This beam carries the sliding carousel of a router's tool magazine, indoors, 200 a year. Take the middle of its top face as datum, x to the right and y to the rear. A 340 mm guide rail lies along x at y -21, on a 6.5 mm pad, held by five M8 screws 80 mm apart that reach 11 mm below the rail; it brings a roll moment of 110 N m. A stop with a 20 x 40 mm foot stands at x 7.5, y 35 and takes 430 N along x. On the rear face sit a support arm 90 mm wide, centred at x 122, a cylinder bracket at x -57 (295 N along x) and a cable mount at x -150, 40 mm down.

Plates 3 mm thick close both ends, within 340 mm overall. A motor travels past at y -82, and a cylinder lies at y 79.

The load is mostly twist and local bending under an off-centre rail, so I want a closed section: hot-finished S235 tube, 140 x 80 mm, sawn to 333.9 mm so that the end plates bring it to 340. At 140 mm wide it leaves 12 mm to the motor and 9 mm to the cylinder.

The wall is 8 mm because the top wall itself takes the roll moment. Its stiffness goes with the cube of thickness, so it is about four times as stiff as a 5 mm wall. It also gives the rail's M8 screws thread below the pad: 6.5 mm of pad plus 4.5 mm of wall make 11 mm.

Pad, stop, bracket and arm are welded on, and the end plates would seal the tube. Two 18 mm holes in the front wall vent it during welding and in the stress-relief furnace. One small threaded hole in the rear wall takes the cable mount.

The model, in OpenSCAD:

```openscad
// Beam. Origin: the middle of the top face.

$fn = 96;

BEAM_LEFT = -165;
BEAM_RIGHT = 175;
BEAM_FRONT = 53;
BEAM_W = 140;
BEAM_H = 80;
BEAM_WALL = 8;
BEAM_R = 1.5 * BEAM_WALL;
BEAM_HOLE_D = 18;
BEAM_HOLES_X = [76, 143];  // they vent the closed tube in welding and in the furnace
CAP_T = 3.04;
BEAM_L = BEAM_RIGHT - BEAM_LEFT;
TUBE_L = BEAM_L - 2 * CAP_T;
BEAM_X = (BEAM_LEFT + BEAM_RIGHT) / 2;
BEAM_Y = BEAM_FRONT + BEAM_W / 2;
BEAM_TIE_X = -145;
RAIL_Y = 102;
RAIL_PITCH = 80;
RAIL_SCREWS = 5;
RAIL_X = [for (i = [0 : RAIL_SCREWS - 1]) RAIL_PITCH * (i - (RAIL_SCREWS - 1) / 2)];
eps = 0.01;

module rounded_rectangle(w, h, r) {
    offset(r = r)
        square([w - 2 * r, h - 2 * r], center = true);
}

// Goes down through one wall from the origin
module wall_hole(d) {
    translate([0, 0, -BEAM_WALL - eps])
        cylinder(d = d, h = BEAM_WALL + 2 * eps);
}

module beam() {
    difference() {
        translate([0, 0, -BEAM_H / 2])
            rotate([90, 0, 90])
                linear_extrude(TUBE_L, center = true)
                    difference() {
                        rounded_rectangle(BEAM_W, BEAM_H, BEAM_R);
                        rounded_rectangle(BEAM_W - 2 * BEAM_WALL, BEAM_H - 2 * BEAM_WALL, BEAM_R - BEAM_WALL);
                    }

        for (x = RAIL_X)
            translate([x, RAIL_Y - BEAM_Y, 0])
                wall_hole(8);

        for (x = BEAM_HOLES_X)
            translate([x - BEAM_X, -BEAM_W / 2, -BEAM_H / 2])
                rotate([90, 0, 0])
                    wall_hole(BEAM_HOLE_D);

        translate([BEAM_TIE_X - BEAM_X, BEAM_W / 2, -BEAM_H / 2])
            rotate([-90, 0, 0])
                wall_hole(4);
    }
}

beam();
```
